Lower airframe of a 112 g ducted quadcopter; 60,000 a year. Moulds have no slides. Millimetres from the rotors' midpoint, z from the ground, nose −y.

- Motors at (±39, ±29.5): 9.4 round base, foot at z 23, three M1.4 × 3 screws on a 6.6 circle, 0.53 N lift, three 0.7 leads to the fuselage, with a plug 5.2 × 2.1 in section on their end.
- Upper shell: meets at z 32; rings 52 inside, 62 outside; screws from below at (±46.5, 0), (0, 41.3), (±58.6, ±50.6).
- Battery tray: meets at z 28; screws at (±20, ±4). The battery, 22.7 wide, top at z 30.7, slides out aft.
- Circuit board: underside z 34.4; grommets of 3 bore at (±7.1, −9.2), (±6.6, 33.6).
- Camera journals: 4 across, |x| 10.8 to 11.9, y −39, z 38.5.
- Servo lugs: underside z 37.5, screws at (−8, −20), (8.8, −17).
- A 2 wide light strip inside each ring.
- Guard barbs, 0.75 deep, catch at z 31.

One ABS injection moulding, drawn along z, holds every neighbour in position. The ring floors are open troughs with 1.15 mm walls, which the shell closes.

Each motor seat hangs on three struts, so most of the duct stays open. Two struts are 2.4 mm wide. The third is 4.6 mm, with a 2.2 mm channel open from below, so the leads can be pressed in past a small tab and no slide is needed. If one thin strut took the whole 0.53 N at the rotor's axis, 26 mm from the duct wall, its outer end, 2.5 mm deep, would see about 0.53 × 26 / (2.4 × 2.5²/6) = 5.5 MPa.

The deck's underside is at z 30.9, 0.2 mm above the battery, in a tunnel 23.3 mm wide. Stepped posts carry the grommets. Two more posts carry the servo's lugs. Round seats of 4.1 mm, on posts that end 1 mm under the axis, carry the camera's journals from below, and the shell closes them. Notches in the rims, backed from inside, give the barbs their ledges.

The part in FreeCAD (millimetres):

```python
"""Frame. Ring floors, struts, motor seats, and the deck over the battery."""

import math
import FreeCAD as App
import Part
from FreeCAD import Vector

DRAFT = 0.75
SLOPE = math.tan(math.radians(DRAFT))
SKIN = 1.15
CORNER_R = 0.6  # between the frame's walls
ROTOR_X, ROTOR_Y = 39, 29.5
BORE_R, RING_R = 26, 31
UNDERSIDE = 28
SEAM = 32
BILGE_R = 3.5
WAIST_R = 2
HULL = [
    (-47.2, 0.06, 11.2, 11, 42, 0.8, 10.4, 43.5, 0.1),
    (-46.3, 0.04, 11.9, 11.7, 43.3, 0.8, 10.5, 45.8, 0.2),
    (-44.4, 0.02, 12.9, 12.6, 44.2, 0.8, 10.6, 47.6, 0.3),
    (-41, 0.01, 13.2, 12.9, 45.2, 0.8, 10.7, 48.6, 0.4),
    (-31, 0, 12.8, 12.55, 45.4, 0.8, 10.7, 49.3, 0.5),
    (-25, 0, 12.85, 12.55, 45.2, 0.8, 10.6, 49.3, 0.5),
    (-19, 0, 13, 12.6, 41.5, 2.6, 10.45, 49.1, 0.6),
    (-10, 0, 13.4, 12.9, 39, 3.5, 10.1, 48.5, 0.7),
    (0, 0, 13.6, 13.1, 37, 3.5, 9.9, 47.4, 0.9),
    (11, 0, 13.4, 12.9, 36.5, 3.5, 9.7, 45.8, 1),
    (22, 0, 12.9, 12.4, 36.5, 3, 9.4, 43.8, 1),
    (33, 0, 12.7, 12.1, 36, 2.5, 9, 41.3, 1),
    (41, -0.03, 11.9, 11.2, 35, 2, 8.5, 39.1, 0.9),
    (44.6, -0.04, 10.6, 10.1, 34.8, 1.5, 8, 37.9, 0.8),
    (46.6, -0.05, 8.4, 8.1, 34.6, 1.2, 7, 37.1, 0.6),
]
TILT_Y = -39
TILT_Z = 38.5
CHEEK_FOOT = 30
GEAR_ROOM_HALF = 10.8
JOURNAL_D = 4
JOURNAL_SEAT_D = 4.1
JOURNAL_SEAT_END = 12.1
MODULE = 0.6
GEAR_TEETH = 20
PINION_TEETH = 21
MESH_ANGLE = 3
CENTRES = MODULE * (GEAR_TEETH + PINION_TEETH) / 2
SERVO_Y, SERVO_Z = TILT_Y + CENTRES * math.cos(math.radians(MESH_ANGLE)), TILT_Z + CENTRES * math.sin(math.radians(MESH_ANGLE))
SERVO_X, SERVO_LENGTH, SERVO_WIDTH = (-6.2, 7), 16, 8.2
SERVO_FRONT, SERVO_REAR = SERVO_Y - SERVO_WIDTH / 2, SERVO_Y - SERVO_WIDTH / 2 + SERVO_LENGTH
SERVO_RAILS = (-5.4, 6.2)
SERVO_LUGS = [(-8, -20), (8.8, -17)]
SERVO_POST_D = 3.2
SERVO_SEAT = SERVO_Z - 1.6
SEAT_R, SEAT_FOOT, SEAT_TOP = 7.2, 19.6, 24
THIN_STRUTS, WIRE_STRUT = (20, -100), 140
THIN_WIDTH, THIN_TOPS = 2.4, (23.2, 30.6)
WIRE_WIDTH, WIRE_TOPS = 4.6, (23.6, 31.6)
STRUT_BLEND = 1.6
CHANNEL_WIDTH, WIRE_WINDOW = 2.2, (16, 22)
CHANNEL_END, TAB_GAP = 32.6, 1
RING_TABS, RING_SCREW, RING_SEAT, RING_SPIGOT = (-100, 20), (28.8, -47), 29.4, (2.4, 31)
CLIPS, CLIP_SPAN = (-111, 47), 9
BARB = 0.75
BARB_Z = 31
MARK_D = 1.2
MARK_DEPTH = 0.2
STRUT_MARK_R = 11.5
BASE_D = 9.4
BASE_FOOT = -1
MOTOR_PCD = 6.6
CLIP_D = 3
STRIP_FOOT = 30
DECK, TUNNEL_HALF, APRON = 30.9, 11.65, (-31.6, -30.4)
DECK_WINDOWS = [(-11, -6.1, -27.7, -22.4), (-3.9, 3.9, -28, -23.6)]
VENT_WIDTH, DECK_VENTS = 1.2, [(x, 39.8, 44.4) for x in (-7.4, -5, 5, 7.4)]
EAR_PIN_X = 15.6
BELLY_SCREWS = [(x, y) for y in (4, -4) for x in (-20, 20)]
WAIST_SCREWS, TAIL_SCREW, TAIL_SEAT = [(-46.5, 0), (46.5, 0)], (0, 41.3), 32.5
BOSS_D, PILOT_D, CLEAR_D, PILOT_TOP = 3.7, 1.35, 1.9, 33.8
SMALL_PILOT_D, SMALL_CLEAR_D = 1.1, 1.6
TINY_SCREW = (1.2, 4, 2.2, 0.7)
TINY_CLEAR_D = 1.4
FLIGHT_Z = 34.4
FLIGHT_T = 1
FLIGHT_MOUNTS = [(-7.1, -9.2), (7.1, -9.2), (-6.6, 33.6), (6.6, 33.6)]
GROMMET_LIP = 0.8
MOUNT_D = 3
MOUNT_TOP = FLIGHT_Z + FLIGHT_T + GROMMET_LIP - 0.25  # the screws squeeze the grommets' lips by a sixth


def polar(r, angle, z=0):
    return Vector(r * math.cos(math.radians(angle)), r * math.sin(math.radians(angle)), z)


def about_z(shape, angle):
    return shape.rotated(Vector(0, 0, 0), Vector(0, 0, 1), angle)


def polygon(points):
    return Part.makePolygon([*points, points[0]])


def peg(d, z0, z1, x=0, y=0):
    """A drafted round: d across at z0, narrowing toward z1."""
    return Part.makeCone(d / 2, d / 2 - SLOPE * abs(z1 - z0), abs(z1 - z0), Vector(x, y, z0), Vector(0, 0, z1 - z0))


def rectangle(x0, x1, y0, y1, z, r=0):
    """A level rectangle with corners of radius r."""
    if not r:
        return polygon([Vector(x0, y0, z), Vector(x1, y0, z), Vector(x1, y1, z), Vector(x0, y1, z)])
    centres = [(x1 - r, y1 - r, 0), (x0 + r, y1 - r, 90), (x0 + r, y0 + r, 180), (x1 - r, y0 + r, 270)]
    arcs = [[Vector(x, y, z) + polar(r, angle + turn) for turn in (0, 45, 90)] for x, y, angle in centres]
    edges = []
    for before, arc in zip([arcs[-1], *arcs], arcs):
        edges += [Part.makeLine(before[2], arc[0]), Part.Arc(*arc).toShape()]
    return Part.Wire(edges)


def pad(x0, x1, y0, y1, z0, z1, r=0):
    """A drafted block with corners of radius r: full size at z0, narrowing toward z1."""
    d = SLOPE * abs(z1 - z0)
    return Part.makeLoft([rectangle(x0, x1, y0, y1, z0, r), rectangle(x0 + d, x1 - d, y0 + d, y1 - d, z1, r - d if r else 0)], True, True)


def turned(points, angle=360):
    """The outline (r, z) revolved about z, evenly to both sides of +x."""
    outline = Part.Face(polygon([Vector(r, 0, z) for r, z in points]))
    if angle != 360:
        outline = about_z(outline, -angle / 2)
    return outline.revolve(Vector(0, 0, 0), Vector(0, 0, 1), angle)


def mirrored(shape, normal):
    """The solid mirrored in the plane through the origin; the compound keeps its placement out of the mirror."""
    return Part.Compound([shape]).mirror(Vector(0, 0, 0), normal).Solids[0]


def both_sides(shape):
    return [shape, mirrored(shape, Vector(1, 0, 0))]


def both_ends(shape):
    return [shape, mirrored(shape, Vector(0, 1, 0))]


def at_rings(shape):
    """A shape drawn about the front left rotor's axis, at all four rings."""
    return [s for end in both_ends(shape.translated(Vector(ROTOR_X, -ROTOR_Y, 0))) for s in both_sides(end)]


def even(rows, count):
    """Rows at even steps, on curves that pass through the given ones without overshoot."""
    steps = [math.hypot(b[0] - a[0], 1.5 * max(abs(v - u) for u, v in zip(a[1:], b[1:]))) for a, b in zip(rows, rows[1:])]
    rates = [[(v - u) / h for u, v in zip(a, b)] for a, b, h in zip(rows, rows[1:], steps)]
    slopes = [rates[0], *([2 * p * q / (p + q) if p * q > 0 else 0 for p, q in zip(a, b)] for a, b in zip(rates, rates[1:])), rates[-1]]
    out = []
    for i in range(count):
        s, k = i * sum(steps) / (count - 1), 0
        while k < len(steps) - 1 and s > steps[k]:
            s, k = s - steps[k], k + 1
        t, h = s / steps[k], steps[k]
        out.append([(1 + 2 * t) * (1 - t) ** 2 * a + t * (1 - t) ** 2 * h * p + t * t * (3 - 2 * t) * b + t * t * (t - 1) * h * q
                    for a, b, p, q in zip(rows[k], rows[k + 1], slopes[k], slopes[k + 1])])
    return out


def ring_pair(wall):
    """The plan of the two left rings with the web between them."""
    r, waist, z = RING_R - wall, WAIST_R + wall, UNDERSIDE + wall
    reach = math.sqrt((r + waist) ** 2 - ROTOR_Y ** 2)
    touch_x, touch_y = ROTOR_X + reach * r / (r + waist), ROTOR_Y * waist / (r + waist)
    left = ROTOR_X - r
    rear = Part.Arc(Vector(touch_x, touch_y, z), Vector(ROTOR_X, ROTOR_Y + r, z), Vector(left, ROTOR_Y, z))
    web = Part.makePolygon([Vector(left, ROTOR_Y, z), Vector(left - 1, ROTOR_Y, z), Vector(left - 1, -ROTOR_Y, z), Vector(left, -ROTOR_Y, z)])
    front = Part.Arc(Vector(left, -ROTOR_Y, z), Vector(ROTOR_X, -ROTOR_Y - r, z), Vector(touch_x, -touch_y, z))
    notch = Part.Arc(Vector(touch_x, -touch_y, z), Vector(ROTOR_X + reach - waist, 0, z), Vector(touch_x, touch_y, z))
    return Part.Face(Part.Wire([rear.toShape(), *web.Edges, front.toShape(), notch.toShape()]))


def ring_floors(wall=0):
    """The lower halves of the left rings, with the floor of the web."""
    foot = UNDERSIDE + wall
    floors = ring_pair(wall).extrude(Vector(0, 0, SEAM - UNDERSIDE))
    low = [e for e in floors.Edges if e.CenterOfMass.z < foot + 0.01]
    floors = floors.makeFillet(BILGE_R - wall, [e for e in low if isinstance(e.Curve, Part.Circle)])
    face = lambda z: BORE_R + (wall - SLOPE * (z - STRIP_FOOT) if wall else SLOPE * (z - SEAM))
    bore = Part.makeCone(face(SEAM - 5), face(SEAM + 5), 10, Vector(ROTOR_X, ROTOR_Y, SEAM - 5))
    floors = floors.cut(both_ends(bore))
    if wall:
        low = [e for e in floors.Edges if e.CenterOfMass.z < foot + 0.01]
        floors = floors.makeFillet(CORNER_R / 2, [e for e in low if isinstance(e.Curve, Part.Circle) and abs(e.Curve.Radius - BORE_R - wall) < 0.05])
    return floors


def floor_room(wall):
    """The hollow of the left ring floors and web, outside the battery tunnel, with a round foot at its wall."""
    x, z = TUNNEL_HALF + wall, UNDERSIDE + wall
    beside = Part.makeBox(80, 140, 20, Vector(x, -70, z))
    foot = [e for e in beside.Edges if abs(e.CenterOfMass.x - x) < 0.01 and abs(e.CenterOfMass.z - z) < 0.01]
    return ring_floors(wall).common(beside.makeFillet(CORNER_R, foot))


def strut_foot(r):
    """Height of the struts' underside at r from the rotor's axis."""
    return SEAT_FOOT + (UNDERSIDE - SEAT_FOOT) * (r - SEAT_R) / (BORE_R - SEAT_R)


def strut_top(tops, r):
    return tops[0] + (tops[1] - tops[0]) * (r - SEAT_R) / (BORE_R - SEAT_R)


def strut_section(r, half, foot, top, bend):
    """The outline of a strut at r, with upper corners of radius bend."""
    lean = math.atan2(0.1, top - foot)
    t = bend * math.tan(math.pi / 4 - lean / 2)
    y, diagonal = half - 0.1, math.hypot(t, bend)
    side = [(half, foot), (y + t * math.sin(lean), top - t * math.cos(lean)),
            (y - t + bend * t / diagonal, top - bend + bend * bend / diagonal), (y - t, top)]
    a, b, c, d = [Vector(r, v, z) for v, z in side]
    e, f, g, h = [Vector(r, -v, z) for v, z in side[::-1]]
    return Part.Wire([Part.makeLine(h, a), Part.makeLine(a, b), Part.Arc(b, c, d).toShape(),
                      Part.makeLine(d, e), Part.Arc(e, f, g).toShape(), Part.makeLine(g, h)])


def strut(width, tops, angle):
    """A round-backed strut that climbs from the motor seat to the duct, and flares into both."""
    flares = [(-0.8, 1), (-0.1, 0.55), (0.4, 0.2), (1, 0)]
    sections = []
    for r, flare in (*((SEAT_R + k * STRUT_BLEND, f) for k, f in flares), *((BORE_R - k * STRUT_BLEND, f) for k, f in [(-0.25, 0.7), *flares[2:]][::-1])):
        foot, top, half = strut_foot(max(r, SEAT_R - 0.2)) + 0.1, strut_top(tops, r), (width + flare * STRUT_BLEND) / 2
        sections.append(strut_section(r, half, foot, top, min(0.4 * width, 1.4)))
    return about_z(Part.makeLoft(sections, True, True), angle)


def at_ring_screws(shape):
    """A shape drawn at RING_SCREW's radius on +x, at the screw of each ring."""
    return at_rings(about_z(shape, RING_SCREW[1]))


def along_wire_strut(points, width):
    """The outline (r, z), that wide, in the middle plane of the wire strut."""
    outline = Part.Face(polygon([Vector(r, -width / 2, z) for r, z in points]))
    return about_z(outline.extrude(Vector(0, width, 0)), WIRE_STRUT)


def motor_screw_places():
    """Seen from the wire strut, which passes between two of them."""
    return [polar(MOTOR_PCD / 2, a) for a in (60, 180, 300)]


def spider():
    """A motor seat with its three struts."""
    seat = peg(2 * SEAT_R, SEAT_FOOT, SEAT_TOP)
    seat = seat.makeFillet(0.3, [e for e in seat.Edges if e.CenterOfMass.z > SEAT_TOP - 0.01])
    struts = [strut(THIN_WIDTH, THIN_TOPS, angle) for angle in THIN_STRUTS]
    seat = seat.fuse([*struts, strut(WIRE_WIDTH, WIRE_TOPS, WIRE_STRUT)])
    # Pilot for the motor's base, and the hollow for its screw heads
    pocket = SEAT_TOP + BASE_FOOT
    seat = seat.cut(turned([(0, pocket), (BASE_D / 2 + 0.1, pocket), (BASE_D / 2 + 0.1, SEAT_TOP - 0.3), (BASE_D / 2 + 0.4, SEAT_TOP), (BASE_D / 2 + 0.4, SEAT_TOP + 1), (0, SEAT_TOP + 1)]))
    seat = seat.cut(peg(2 * (SEAT_R - SKIN), SEAT_FOOT - 1, pocket - SKIN))
    seat = seat.cut(peg(CLIP_D + 0.6, SEAT_FOOT, SEAT_TOP))
    return seat.cut([about_z(peg(SMALL_CLEAR_D + 0.03, SEAT_FOOT, SEAT_TOP, p.x, p.y), WIRE_STRUT) for p in motor_screw_places()])


def wire_way():
    """Down through the seat, along under the wide strut, and up into the web. Both slots pass the motor's plug, and the leads slip in past a tab."""
    under = lambda r: strut_top(WIRE_TOPS, r) - SKIN - 0.05
    (near, far), low, past = WIRE_WINDOW, SEAT_FOOT - 1.6, BORE_R + SKIN + 0.4
    way = along_wire_strut([(0, low), (0, SEAT_TOP + 1), (SEAT_R - 0.8, SEAT_TOP + 1), (SEAT_R - 0.8, under(SEAT_R - 0.8)), (near, under(near)), (near, SEAM), (far, SEAM),
                            (far, under(far)), (past, under(past)), (CHANNEL_END, under(past)), (CHANNEL_END, low)], WIRE_WIDTH)
    half = CHANNEL_WIDTH / 2 + SLOPE * (strut_top(WIRE_TOPS, far) - low)
    way = way.common(about_z(pad(-1, CHANNEL_END + 1, -half, half, low, SEAM + 1), WIRE_STRUT))
    ends = (near + 1.5, far - 1.5)
    tab = along_wire_strut([*((r, strut_foot(r)) for r in ends), *((r, strut_foot(r) + 0.1 + SKIN) for r in ends[::-1])], CHANNEL_WIDTH)
    return way.cut(tab.translated(polar(TAB_GAP, WIRE_STRUT + 90)))


def vents(slots, z0, z1):
    return [pad(x - VENT_WIDTH / 2, x + VENT_WIDTH / 2, y0, y1, z0, z1, 0.4) for x, y0, y1 in slots]


edge = [Vector(row[2] - 0.03, row[0], CHEEK_FOOT) for row in even(HULL, 34)]
seat_z = SERVO_Z - SERVO_WIDTH / 2
other_edge = [Vector(-p.x, p.y, p.z) for p in edge]
left, right = Part.BSplineCurve(), Part.BSplineCurve()
left.interpolate(edge)
right.interpolate(other_edge)
outline = Part.Wire([left.toShape(), Part.makeLine(edge[-1], other_edge[-1]), right.toShape(), Part.makeLine(other_edge[0], edge[0])])
frame = Part.Face(outline).extrude(Vector(0, 0, SEAM - CHEEK_FOOT))
frame = frame.makeFillet(1.6, [e for e in frame.Edges if e.CenterOfMass.z < CHEEK_FOOT + 0.01 and e.CenterOfMass.y < edge[0].y + 0.01])
frame = frame.fuse(both_sides(ring_floors()))
frame = frame.cut(both_sides(floor_room(SKIN)))
frame = frame.fuse(at_rings(spider()))
frame = frame.cut(at_rings(wire_way()))
# Dots on the struts of the clockwise motors
rise = strut_top(WIRE_TOPS, STRUT_MARK_R)
dots = at_rings(about_z(peg(MARK_D, rise - 0.5, rise + 2 * MARK_DEPTH, STRUT_MARK_R), WIRE_STRUT))
frame = frame.fuse([dot for dot in dots if dot.CenterOfMass.x * dot.CenterOfMass.y < 0])
# Battery tunnel, camera opening and the windows for the leads
frame = frame.fuse(pad(-TUNNEL_HALF - 0.3, TUNNEL_HALF + 0.3, APRON[0], APRON[1] + 1, DECK + 0.5, UNDERSIDE))
tunnel = pad(-TUNNEL_HALF, TUNNEL_HALF, APRON[1], 60, UNDERSIDE - 1, DECK)
frame = frame.cut(tunnel.makeFillet(CORNER_R, [e for e in tunnel.Edges if e.CenterOfMass.z > UNDERSIDE]))
frame = frame.cut(pad(-GEAR_ROOM_HALF, GEAR_ROOM_HALF, -60, APRON[0], UNDERSIDE - 1, SEAM + 1))
frame = frame.cut([pad(*window, DECK - 1, SEAM + 1, 0.5) for window in DECK_WINDOWS])
# Air that comes in behind the pod passes over the flight board and leaves under the tail
frame = frame.cut(vents(DECK_VENTS, DECK - 1, SEAM + 1))
# Tabs that locate the ring crowns
tab = turned([(RING_R - 2.25, UNDERSIDE + 1.1), (RING_R - 0.7, SEAM - 1.4), (RING_R - 0.7, SEAM - 0.3), (RING_R - SKIN - 0.05, SEAM - 0.1),
              (RING_R - SKIN - 0.05, SEAM + 0.6), (RING_R - SKIN - 0.3, SEAM + 0.9), (RING_R - 2.2, SEAM + 0.9)], 6)
frame = frame.fuse([t for angle in RING_TABS for t in at_rings(about_z(tab, angle))])
# Pads for the screws that hold the crowns down, behind the light strips
(spigot_d, spigot_foot), strip_back, r = RING_SPIGOT, BORE_R + SKIN + 0.35, RING_SCREW[0]
frame = frame.fuse(at_ring_screws(turned([(BORE_R + 0.6, UNDERSIDE + 0.6), (r - 0.6, UNDERSIDE + 0.6), (RING_R - 0.9, RING_SEAT + 0.3), (RING_R - 0.6, spigot_foot), (strip_back + 0.02, spigot_foot),
                                          (strip_back, STRIP_FOOT - 0.05), (BORE_R + 0.6, STRIP_FOOT - 0.05)], 9)))
frame = frame.cut([*at_ring_screws(peg(spigot_d + 0.25, SEAM + 1, spigot_foot, r)), *at_ring_screws(peg(TINY_SCREW[2] + 0.25, UNDERSIDE - 1, RING_SEAT, r))])
frame = frame.cut(at_ring_screws(peg(TINY_CLEAR_D + 0.03, UNDERSIDE, SEAM, r)))
# Ledges for the barbs of the guards, backed from inside
floor = RING_R - BARB - 0.02
backing = turned([(floor - SKIN - 0.03, UNDERSIDE + 1.2), (RING_R - 0.85, BARB_Z), (RING_R - 0.85, SEAM - 0.3), (floor - SKIN, SEAM - 0.3)], CLIP_SPAN + 4)
notch = turned([(floor - 0.03, UNDERSIDE), (RING_R + 1, UNDERSIDE), (RING_R + 1, BARB_Z), (floor, BARB_Z)], CLIP_SPAN - 0.5)
frame = frame.fuse([s for angle in CLIPS for s in at_rings(about_z(backing, angle))])
frame = frame.cut([s for angle in CLIPS for s in at_rings(about_z(notch, angle))])
# Posts under the pod's journals
frame = frame.fuse(both_sides(pad(GEAR_ROOM_HALF, JOURNAL_SEAT_END, TILT_Y - JOURNAL_SEAT_D / 2, TILT_Y + JOURNAL_SEAT_D / 2, SEAM - 0.5, TILT_Z - 1)))
frame = frame.cut(Part.makeCylinder(JOURNAL_SEAT_D / 2, 30, Vector(-15, TILT_Y, TILT_Z - (JOURNAL_D - JOURNAL_SEAT_D) / 2 - 0.03), Vector(1, 0, 0)))
# Cradle of the servo, and the posts for its lugs
frame = frame.fuse([pad(x - 0.6, x + 0.6, APRON[0] + 0.02, SERVO_REAR + 1.15, DECK + 0.5, seat_z + 0.9) for x in SERVO_RAILS])
frame = frame.fuse([peg(SERVO_POST_D + 0.15, DECK + 0.5, SERVO_SEAT, *p) for p in SERVO_LUGS])
frame = frame.cut([peg(SMALL_PILOT_D + 0.03, SERVO_SEAT, SEAM + 0.5, *p) for p in SERVO_LUGS])
frame = frame.cut(pad(SERVO_X[0] - 0.09, SERVO_X[1] + 0.09, SERVO_FRONT - 0.09, SERVO_REAR + 0.09, seat_z + 3, seat_z))
# Posts of the flight board
shoulder, top = FLIGHT_Z - GROMMET_LIP, MOUNT_TOP
post = turned([(0, DECK + 0.5), (2.3, DECK + 0.5), (2.25, shoulder), (MOUNT_D / 2, shoulder), (MOUNT_D / 2 - 0.03, top), (0, top)])
frame = frame.fuse([post.translated(Vector(x, y, 0)) for x, y in FLIGHT_MOUNTS])
frame = frame.cut([peg(SMALL_PILOT_D + 0.03, top, DECK + 0.8, *p) for p in FLIGHT_MOUNTS])
# Screw and pin holes; the tail screw is sunk to let the battery pass
frame = frame.fuse(peg(5.8, DECK + 0.5, TAIL_SEAT + SKIN, *TAIL_SCREW))
frame = frame.cut(peg(3.6, DECK - 1, TAIL_SEAT, *TAIL_SCREW))
frame = frame.cut(peg(CLEAR_D, TAIL_SEAT - 1, TAIL_SEAT + 2, *TAIL_SCREW))
frame = frame.cut([peg(CLEAR_D, UNDERSIDE - 0.5, UNDERSIDE + 2, *p) for p in (*BELLY_SCREWS[2:], *WAIST_SCREWS, (EAR_PIN_X, 0), (-EAR_PIN_X, 0))])
frame = frame.fuse([peg(BOSS_D, UNDERSIDE + 0.5, PILOT_TOP - 0.5, *p) for p in BELLY_SCREWS[:2]])
frame = frame.cut([peg(PILOT_D + 0.08, UNDERSIDE - 0.5, PILOT_TOP, *p) for p in BELLY_SCREWS[:2]])

result = frame.removeSplitter()
Part.show(result)
```
